- Carries a floor robot's mop sideways and guides it up and down.
- Datum: mop centre, z from the floor, in mm.
- Two fixed steel rods along x, 5 across, at y ±24, z 54. Stroke 44 between fixed stops at x 62 and −106.
- Fixed pinion: module 1, 20 teeth, axis at x −42, z 69, face y 13 to 18; pushes with 15 N, 40 N peak.
- The mop's two posts, up to 8.2 across, at x ±32, move 15 vertically. The yoke on them comes down to z 60 round each post, and with its foot to z 49.5 at x 11 to 14, y ±9.
- Two springs, 8 across, at x ±50, reach from z 35 to 59 and push up with 3 N each, or 6 N with the mop lifted.
- Lift gearmotor, 12 × 10 × 24, shaft along +x from x 0, z 55; its crank sweeps a radius of 10 at x 7 to 15. A strap, 25 × 9 × 2, holds the motor down with two 2.2 tapping screws at x −18.5, y ±9.
- Optical switches, 12 × 6 × 10: one lying at (−42, −14), one upright at (42, −15). Fixed flags for the upright one hang down to z 55 at (43.5, −15) and (−3.5, −15). For the other, a flag rises at (−34.5, −14).
- Room: z 47 to 62.
- Splashes. 300,000 a year.

Everything that must stay in line sits on one moulding: a 2 mm plate, 124 × 57.4 mm, with its underside at 48. Its length is the distance between the stops less the stroke, so its end faces are the stops' partners.

Glass-filled nylon keeps the plate stiff and slides on steel. Four sleeves, 12 mm long, ride the rods. Their bores taper from 5.45 to 5.23 mm, which is the draft of the pins that form them. They touch the rods at their narrow inner ends, 100 mm apart. The rack is 16 mm off centre, so 15 N of push adds only 15 × 16 / 100 = 2.4 N sideways and the carriage doesn't jam.

The twenty rack teeth are moulded on, which covers the 44 mm with some to spare. Tubes guide the posts with 0.3 to 0.6 mm of play, and closed cups hold the springs. Openings in the plate let the crank and the flag through. Low rims locate the switches, and ribs and two posts the motor.

The rib behind the motor is only 0.8 mm thick, which leaves 1 mm for the mould's steel between it and a post's tube; a rib of 1.5 mm would leave 0.3 mm, too little. The motor's two screw posts are 0.2 mm shorter than the motor, so the strap presses on it. At the motor's own height they would hold the strap off, and nothing else keeps the motor from creeping forward.

CAD program (build123d, mm):

```python
"""Mop carriage."""

import math
from build123d import *

DRAFT = 0.6
WALL = 2
CUT = Mode.SUBTRACT
SIDES = (1, -1)
ORIGIN = [(0, 0)]
BOND = 0.06  # play of a glued seat
RUN = 0.25  # play of a moulded running fit
SMALL = dict(boss=4.8, pilot=1.7, clear=2.5, depth=6)  # tapping screw 2.2
MEDIUM = dict(boss=6, pilot=2.3, clear=3.2, depth=9)  # tapping screw 2.9
MICRO_H = 10
MICRO_L = 24
MICRO_SHAFT = 9.5
CLAMP_X, CLAMP_Y = 9, 18.5
RACK_MODULE, RACK_PINION_Z = 1, 20
RACK_R = RACK_MODULE * RACK_PINION_Z / 2
ROLLER_R = 19
COVER_Y = -53
COVER_FLAG_X = -66
BEAM = 7.5
MOP_Y = 74
MOP_SINK = 3
TUNNEL_Z = 62
ROOF_Z = TUNNEL_Z + WALL
HOOD_Z = 33
HOOD_TOP = HOOD_Z + WALL
POST_X, POST_TOP, MOP_SPRING_X, MOP_SPRING_L = 32, 63, 50, 24
CARRIAGE_L = 124
CARRIAGE_Z = 48
ROD_D = 5
ROD_Y = 24
ROD_Z = 54
SLIDE_PINION_X, RACK_Y = -42, 14


def rect(x0, x1, y0, y1, r=0, less=0):
    """A rectangle between those edges, set in by less, with corner radius r."""
    w, h = abs(x1 - x0) - 2 * less, abs(y1 - y0) - 2 * less
    with BuildSketch() as sketch:
        with Locations(((x0 + x1) / 2, (y0 + y1) / 2)):
            RectangleRounded(w, h, max(r - less, 0.8)) if r else Rectangle(w, h)
    return sketch.sketch


def pads(points, w, h, r=0):
    """Equal rectangles about the points."""
    with BuildSketch() as sketch:
        with Locations(*points):
            RectangleRounded(w, h, r) if r else Rectangle(w, h)
    return sketch.sketch


def discs(points, d):
    with BuildSketch() as sketch:
        with Locations(*points):
            Circle(d / 2)
    return sketch.sketch


def outline(*corners):
    """A polygon; a corner (x, y, r) is rounded."""
    with BuildSketch() as sketch:
        with BuildLine():
            Polyline(*[c[:2] for c in corners], close=True)
        make_face()
        for x, y, r in (c for c in corners if len(c) == 3):
            fillet(sketch.vertices().sort_by_distance((x, y))[0], r)
    return sketch.sketch


def rack(first, last, back):
    """Rack teeth on the pitch line y = 0, pointing to +y, with a gap at x = 0."""
    m, lean, corners = RACK_MODULE, math.tan(math.radians(20)), []
    for k in range(first, last):
        x, half = (k + 0.5) * math.pi * m, math.pi * m / 4 - 0.05
        corners += [(x - half - 1.25 * m * lean, -1.25 * m), (x - half + m * lean, m), (x + half - m * lean, m), (x + half + 1.25 * m * lean, -1.25 * m)]
    return outline((corners[0][0] + 0.1, -back), (corners[-1][0] - 0.1, -back), *corners[::-1])


def drafted(sketch, z0, z1, angle=DRAFT):
    """The sketch drawn from z0 to z1, narrowing on the way."""
    way, solids = Vector(0, 0, math.copysign(1, z1 - z0)), []
    for face in sketch.faces():
        with BuildPart() as part:
            extrude(Pos(0, 0, z0) * face, abs(z1 - z0), dir=way)
            if angle:
                flanks = [f for f in part.faces() if f.bounding_box().size.Z > abs(z1 - z0) / 2]
                draft(flanks, Plane((0, 0, z0), z_dir=way), angle)
        solids += part.solids()
    return Part(solids)


def prism(sketch, z0, z1, mode=Mode.ADD, angle=DRAFT):
    add(drafted(sketch, z0, z1, angle), mode=mode)


def straight(sketch, z0, z1, mode=Mode.ADD):
    prism(sketch, z0, z1, mode, 0)


def post(points, d, z0, z1, mode=Mode.ADD):
    prism(discs(points, d), z0, z1, mode)


def nest(outer, inner, z0, z1):
    """A low straight rim that locates a bought part."""
    straight(outer - inner, z0, z1)


def pilots(points, z0, z1, screw=MEDIUM):
    post(points, screw["pilot"] + 0.06, z0, z1, CUT)


def boss(points, z0, z1, screw=MEDIUM, depth=None):
    """Screw bosses from z0 to z1, with their pilot holes."""
    post(points, screw["boss"] + 0.02 * abs(z1 - z0), z0, z1)
    pilots(points, z1, z1 - math.copysign(depth or min(screw["depth"], abs(z1 - z0) + 0.6), z1 - z0), screw)


def along(sketch, y0, y1, angle=0):
    """An (x, z) sketch drawn from y0 to y1."""
    return Plane.XZ.location * drafted(sketch, -y0, -y1, angle)


def frame(origin, x_dir, z_dir):
    return Plane(origin, x_dir, z_dir).location


def flat(place, points):
    """Where points of a placed sketch lie in plan."""
    return [tuple((place * Pos(*p)).position)[:2] for p in points]


def both(points):
    return [(s * x, y) for s in SIDES for x, y in points]


LIFT_MOTOR = frame((0, 0, CARRIAGE_Z + WALL + MICRO_H / 2), (0, 1, 0), (1, 0, 0))
SLIDE_MOTOR = frame((SLIDE_PINION_X, MOP_Y + RACK_Y + 5.5, ROOF_Z + MICRO_H / 2), (1, 0, 0), (0, -1, 0))  # its y counts from the robot's centre; only its z is used here
CLAMP_SEATS = [(s * CLAMP_X, 0, -CLAMP_Y) for s in SIDES]
COVER_SWITCH = frame((COVER_FLAG_X, COVER_Y - 15, ROLLER_R + WALL + 3), (1, 0, 0), (0, 1, 0))
LIFT_SWITCH = frame((-POST_X - 10, -14, CARRIAGE_Z + WALL + 3), (0, 1, 0), (1, 0, 0))
SLIDE_SWITCH = frame((POST_X + 10, -15, CARRIAGE_Z + WALL), (0, 1, 0), (0, 0, 1))
COVER_BEAM, LIFT_BEAM, SLIDE_BEAM = ((place * Pos(0, 0, BEAM)).position for place in (COVER_SWITCH, LIFT_SWITCH, SLIDE_SWITCH))


def motor_seat(place, tail=True):
    """Two bosses and locating ribs round a micro gearmotor that lies on a plate."""
    z = place.position.Z - MICRO_H / 2
    for x0, x1, y0, y1 in [(6, 7.6, 1, 20), (-6, -7.6, 1, 20)] + tail * [(-5, 5, MICRO_L, MICRO_L + 0.8)]:  # the tail's rib is thin, to leave 1 of steel before the post's tube
        (xa, ya), (xb, yb) = flat(place, [(x0, 0, -y0), (x1, 0, -y1)])
        straight(rect(xa, xb, ya, yb), z, z + 3)
    boss(flat(place, CLAMP_SEATS), z, z + MICRO_H - 0.2, SMALL, 9)  # shorter than the motor, so that the strap presses on it


def switch_seat(place, z):
    """A rim on the plate z that locates the foot of a slotted switch, which lies there on its side."""
    (xa, ya), (xb, yb), (xc, yc), (xd, yd) = flat(place, [(-7.2, 0, -1.3), (7.2, 0, 4), (-6 - BOND / 2, 0, -BOND / 2), (6 + BOND / 2, 0, 5)])
    nest(rect(xa, xb, ya, yb), rect(xc, xd, yc, yd), z, z + 1.2)


POSTS, MOP_SPRINGS = both([(POST_X, 0)]), both([(MOP_SPRING_X, 0)])


def rod_bores(side):
    return Plane.YZ.location * drafted(discs([(s * ROD_Y, ROD_Z) for s in SIDES], ROD_D + 0.45), side * CARRIAGE_L / 2, side * (CARRIAGE_L / 2 - 12.3), 0.52)


top, half = CARRIAGE_Z + WALL, CARRIAGE_L / 2
with BuildPart() as part:
    straight(pads(ORIGIN, CARRIAGE_L, 2 * ROD_Y + 9.4), CARRIAGE_Z, top)
    prism(pads([(s * (half - 6), t * ROD_Y) for s in SIDES for t in SIDES], 12, 9.4), top, ROD_Z + 4.6)
    post(POSTS, 12.4, top, POST_TOP - MOP_SINK - 0.5)
    post(MOP_SPRINGS, 12.4, top, TUNNEL_Z - 1)
    post(POSTS, 8.2 + RUN, CARRIAGE_Z, TUNNEL_Z - 1, CUT)
    post(MOP_SPRINGS, 8.8, CARRIAGE_Z, HOOD_TOP + MOP_SPRING_L, CUT)
    pitch_z = SLIDE_MOTOR.position.Z - RACK_R
    add(Pos(SLIDE_PINION_X, 0, pitch_z) * along(rack(-3, 17, pitch_z - top), RACK_Y, RACK_Y + 4) & drafted(rect(-half, half, RACK_Y, RACK_Y + 4), top, TUNNEL_Z))
    motor_seat(LIFT_MOTOR)
    switch_seat(LIFT_SWITCH, top)
    nest(pads([(SLIDE_BEAM.X, SLIDE_BEAM.Y)], 8.6, 14.6), pads([(SLIDE_BEAM.X, SLIDE_BEAM.Y)], 6 + BOND, 12 + BOND), top, top + 1.2)
    straight(rect(0.5, MICRO_SHAFT + 7, -9.5, 9.5) + pads([(LIFT_BEAM.X, LIFT_BEAM.Y)], 7, 3), CARRIAGE_Z, top, CUT)  # ways for the crank, the yoke's foot and the mop's flag
    add([rod_bores(s) for s in SIDES], mode=CUT)

result = part.part
```
